The last link of a robot thumb is a motor case with a cross plate ahead of it that carries the rubber tip. This part ties the two together on one flank; a partner does so on the other.

Datum: the middle between the two screw rows, x toward the tip, y across, millimetres.

- Case: a ledge 2 below the link's flank, ending at a step at x −4.6. M1.6 threads at (−2.5, ±7.6).
- Cross plate: 4 thick, x 0.5 to 4.5, edge level with the ledge. M1.6 threads at (2.5, ±7.6).
- A sheet guard, 0.8 thick, lies on the flank over the case end. Its M1.6 x 2.5 screw at (−2.5, 0) must find its thread in this part; a longer one passes through one of the two holes over the case.
- Link width 19.6; no other screw head may stand above the flank.
- Load: 25 N in any direction, 20.5 beyond the case screws.
- 100 a year.

The ledge lies 2 mm below the flank, so 2 mm sheet comes out flush and the guard lies flat on it. I laser the blank from 6061-T6, then countersink and tap it.

It is 9 mm long, from 0.1 short of the case's step to the front of the cross plate, and as wide as the link at 19.6. The corners have a 0.5 mm radius.

The four corner holes are 1.8 mm, countersunk at 90 degrees to 3 mm, so countersunk heads end level with the flank. The guard's screw passes 0.8 mm of sheet and has 1.7 mm left, which the 2 mm plate takes in an M1.6 thread through its full thickness. No nut has to fit behind it.

The load is easy. If this plate took the whole 25 N x 20.5 mm = 0.51 N m in its own plane, the section through the case screws, less its countersinks, would see under 10 MPa.

The part in build123d (millimetres):

```python
"""Rear thumb end plate."""

from build123d import *

LONG_LINK = 54
THREADS = {1.6: (0.35, 1.8, 3, 1.5, 3.4), 2: (0.4, 2.2, 3.8, 1.5, 4.2), 2.5: (0.45, 2.8, 4.5, 2, 5), 3: (0.5, 3.4, 5.5, 2.5, 6), 4: (0.7, 4.3, 7, 2.5, 7.3)}
SMALL = 1.6
SUNK_HEAD = {1.6: 3, 3: 6.72}
HALF = 9.8
TOP = 13.75
REAR_LEDGE = -11.75
SCREW_Y = 7.6
LEDGE_SCREW_X = 24.5
IDLER_T = TOP + REAR_LEDGE
BRIDGE_T = 4  # thickness of the cross plate
JOIN_PITCH = LONG_LINK - 2 * LEDGE_SCREW_X


def outline(*corners):
    """A polygon; a corner's third number is its radius."""
    points = [c[:2] for c in corners]
    if sum(a[0] * b[1] - a[1] * b[0] for a, b in zip(points, points[1:] + points[:1])) < 0:
        points.reverse()
    with BuildSketch() as sketch:
        Polygon(*points, align=None)
        for x, y, *radius in corners:
            if radius:
                fillet(sketch.vertices().sort_by_distance((x, y, 0))[0], radius[0])
    return sketch.sketch


def panel(x0, x1, y0, y1, *radius):
    return outline((x0, y0, *radius), (x1, y0, *radius), (x1, y1, *radius), (x0, y1, *radius))


def discs(d, *centres):
    with BuildSketch() as sketch:
        with Locations(*(centres or [(0, 0)])):
            Circle(d / 2)
    return sketch.sketch


def pad(sketch, z0, z1, mode=Mode.ADD, plane=Plane.XY):
    """The arguments of an extrusion between two heights."""
    return dict(to_extrude=plane.offset(z0) * sketch, amount=z1 - z0, dir=plane.z_dir, mode=mode)


def pocket(sketch, z0, z1, plane=Plane.XY):
    return pad(sketch, z0, z1, Mode.SUBTRACT, plane)


def clear(thread):
    return THREADS[thread][1]


def sunk(thread=SMALL):
    """The arguments of a countersunk clearance hole."""
    return dict(radius=clear(thread) / 2, counter_sink_radius=SUNK_HEAD[thread] / 2, counter_sink_angle=90)


JOIN_SCREWS = [(end * JOIN_PITCH / 2, side * SCREW_Y) for end in (-1, 1) for side in (1, -1)]
thickness = IDLER_T
guarded = True

half = (JOIN_PITCH + BRIDGE_T) / 2
with BuildPart() as plate:
    extrude(**pad(panel(-half, half, -HALF, HALF, 0.5), -thickness, 0))
    with Locations(*JOIN_SCREWS):
        CounterSinkHole(**sunk())
    if guarded:
        extrude(**pocket(discs(SMALL, (-JOIN_PITCH / 2, 0)), -thickness, 0))

result = plate.part
```
